This piece closes the front of a toy drone's body above the camera and carries two headlights; 60,000 are needed a year. With x from the centre plane, y toward the tail and z up from the ground, it continues a body whose sides end at y −75, 28.8 mm from the centre, and it is held from behind at two lugs with front faces at y −84, x ±9, z 33. The body's floor and roof end behind it, 1.2 mm inside an outline that runs from y −92 at the centre through x ±16.7, y −91.2 and x ±27.5, y −77.7 to those sides. Along this outline the body's underside lies at z 30.3 in front, 23.2 at y −83 and 22.2 at y −75, and the roof comes down to z 36.4 across the front; the piece closes the gap between them. Each headlight lens, at x ±23.1 and z 31, has an oval neck of 3.3 x 4.5 mm that points forward and a 5.4 mm cup behind, whose shoulder must seat at y −78.

A thin visible cover with features on its back suits an ABS moulding drawn forward, with the core forming the inside. The wall is 1.1 mm and wraps the nose in flat facets from y −92 back to the body's sides at y −75.

Each lens gets a sleeve with a 3.4 x 4.6 mm oval bore, at least 0.05 mm clear all round, which leaves room for glue. The sleeve's rear end lies at y −78 and is the seat for the cup's shoulder, so the lens goes in from behind and can't be pushed out through the front. The sleeves lie along the draw for up to 7 mm, and without draft, inside and outside, they would drag on the steel. Both faces therefore have 0.5°: the bore keeps 3.4 x 4.6 mm at the front and widens toward the rear by 0.06 mm a side, to 0.11 mm clear at the seat, and the outside narrows toward the rear, where the sleeve's wall is 0.84 mm.

Two 3.2 mm bosses run back from the wall to the lugs at y −84. Each has a pilot hole 6 mm deep for a thread-forming 1.4 mm screw driven from inside, so the front stays clean. The upper edge dips between the corners to z 37.3.

The part in CadQuery (millimetres):

```python
"""Nose mask."""

import math
import cadquery as cq

RIB_DRAFT = 0.5
SMALL = dict(pilot=1.1, boss=3.2)  # thread-forming screw 1.4 x 5
NOSE = [(0, -92), (16.7, -91.2), (27.5, -77.7), (28.8, -75)]
MASK_T = 1.1
MASK_SIDE = [(-93, 31), (-83, 23.2), (-75, 22.2), (-75, 35.6), (-80, 36.8), (-91, 39.2), (-93, 39.2)]  # y, z
MASK_DIP = (16.5, 10, 37.3)  # the brow line between the horns: half width at top and bottom, z
MASK_DIP_R = 30
MASK_SCREW = (9, -84, 33)
LAMP_X, LAMP_Z, LAMP_SEAT_Y = 23.1, 31, -78
LAMP_OVAL = (3.4, 4.6)

SLOPE = math.tan(math.radians(RIB_DRAFT))


def oval_pin(grow, root, tip):
    """An oval post or core pin, grown by so much at its tip and drafted wider toward its root."""
    wide = grow + abs(tip - root) * SLOPE
    return (
        cq.Workplane("XZ", origin=(LAMP_X, LAMP_SEAT_Y, LAMP_Z))
        .workplane(offset=root)
        .ellipse(LAMP_OVAL[0] / 2 + wide, LAMP_OVAL[1] / 2 + wide)
        .workplane(offset=tip - root)
        .ellipse(LAMP_OVAL[0] / 2 + grow, LAMP_OVAL[1] / 2 + grow)
        .loft(ruled=True)
    )


def nose_body(inset):
    half = NOSE + [(30.3, -62)]
    plan = (
        cq.Workplane("XY", origin=(0, 0, 15))
        .polyline(half + [(-x, y) for x, y in reversed(half) if x])
        .close()
    )
    if inset:
        plan = plan.offset2D(-inset, "intersection")
    return plan.extrude(30)


side = cq.Workplane("YZ").polyline(MASK_SIDE).close().extrude(40, both=True)
mask = nose_body(0).cut(nose_body(MASK_T)).intersect(side)

wide, narrow, low = MASK_DIP
dip = (
    cq.Sketch()
    .polygon([(-narrow, low), (narrow, low), (wide + 1, 39.5), (-wide - 1, 39.5), (-narrow, low)])
    .vertices("<Y")
    .fillet(MASK_DIP_R)
)
mask = mask.cut(cq.Workplane("XZ", origin=(0, -85, 0)).placeSketch(dip).extrude(10))

# sleeves for the lenses, bosses for the screws
sleeve = oval_pin(0.9, 10, 0).intersect(nose_body(MASK_T / 2))
mask = mask.union(sleeve).union(sleeve.mirror("YZ"))
bore = oval_pin(0, -1, 7.4)  # the bore's longest side ends 7.3 ahead of the seat
mask = mask.cut(bore).cut(bore.mirror("YZ"))

boss_r = SMALL["boss"] / 2
boss = cq.Workplane(
    obj=cq.Solid.makeCone(boss_r, boss_r + 7 * SLOPE, 7, cq.Vector(*MASK_SCREW), cq.Vector(0, -1, 0))
)
mask = mask.union(boss).union(boss.mirror("YZ"))

# The hole in which a screw forms its thread, from its chamfered mouth
r, depth = SMALL["pilot"] / 2, 6
taper = depth / 2 * SLOPE
pilot = (
    cq.Workplane("XY", origin=MASK_SCREW)
    .polyline([(0, 0.1), (r + 0.35, 0.1), (r + taper, -0.25), (r - taper, -depth), (0, -depth)])
    .close()
    .revolve(360, (0, 0, 0), (0, 1, 0))
)
mask = mask.cut(pilot).cut(pilot.mirror("YZ"))

result = mask
```
